Two of these pieces, set corner to corner, close into the square hollow thigh or upper arm of a toy robot, and one more tops its chest, which makes 180,000 a year. The hinge forks inside measure 10.8 mm across, so each wall's inner face lies 5.4 mm from the limb's axis, and M4 screws and 4.25 mm pins cross that axis in both directions at 0, 10, 20, 30 and 40 mm along it. The hinge's outer cheeks swing in the planes of the walls, with tips of 5 mm radius about an axis 10 mm beyond the last hole; the limb carries 0.3 N m, and at the knee a stop 6.8 mm wide, centred on the axis, pushes on one end edge with 52 N.

A flat strip of 0.76 mm steel, 10 mm wide, keeps only 5.7 mm beside a hole, and 0.3 N m would stress it to about 550 MPa. An angle section puts one wall on edge, and two angles close into a square that can be filled while open. The piece is DC01 steel, folded in a progressive die, tumbled and painted.

Both flanges have the same five 4.3 mm holes, 5.4 mm from the inside of the other flange, so either can face any way.

The free edge stops 4.6 mm past the holes. The partner's wall is at 5.4 and its own free edge stops short likewise, which leaves a seam of 0.8 mm each way, or 0.8 × √2 = 1.1 mm from edge to edge, and lets the halves close without touching there.

The ends stop 4.75 mm past the last hole, 0.25 mm short of the swinging cheeks. The free corners have a 2.5 mm radius, so 5.5 mm of the stop's width bears on the end: 52 / (5.5 × 0.76) = 12 MPa.

The model, in CadQuery:

```python
"""Girder. The outside of one flange lies on z = 0. The limb's axis runs along x at y = 0, z = 6.16, and its 0 to 40 mm are x = -20 to 20."""

import cadquery as cq

PITCH = 10
SHEET = 0.76  # 22 gauge strip
BEND_R = 0.5
HOLE = 4.3  # clearance for M4 (ISO 273, fine series)
REACH = 5.4  # from a hole to the inside of the next wall
FLANGE_EDGE = 4.6  # from a girder's holes to its free edge
GIRDER_END = 4.75  # from a girder's last hole to its end
CORNER_R = 2.5
GIRDER_HOLES = 5


def girder_length(count):
    return (count - 1) * PITCH + 2 * GIRDER_END


root = REACH - BEND_R
outside = BEND_R + SHEET
wall = REACH + SHEET  # from a hole to the outside of the next wall

# The bent strip, seen along x
girder = (
    cq.Workplane("YZ")
    .moveTo(-FLANGE_EDGE, 0)
    .lineTo(root, 0)
    .tangentArcPoint((outside, outside))
    .lineTo(wall, wall + FLANGE_EDGE)
    .lineTo(REACH, wall + FLANGE_EDGE)
    .lineTo(REACH, outside)
    .tangentArcPoint((-BEND_R, -BEND_R))
    .lineTo(-FLANGE_EDGE, SHEET)
    .close()
    .extrude(girder_length(GIRDER_HOLES) / 2, both=True)
)

# The corners of both free edges
girder = girder.edges("(|Z and <Y) or (|Y and >Z)").fillet(CORNER_R)

# A row of holes in each flange
girder = (
    girder.copyWorkplane(cq.Workplane("XY"))
    .rarray(PITCH, 1, GIRDER_HOLES, 1)
    .circle(HOLE / 2)
    .cutBlind(SHEET)
    .copyWorkplane(cq.Workplane("XZ", origin=(0, wall, wall)))
    .rarray(PITCH, 1, GIRDER_HOLES, 1)
    .circle(HOLE / 2)
    .cutBlind(SHEET)
)

result = girder
```
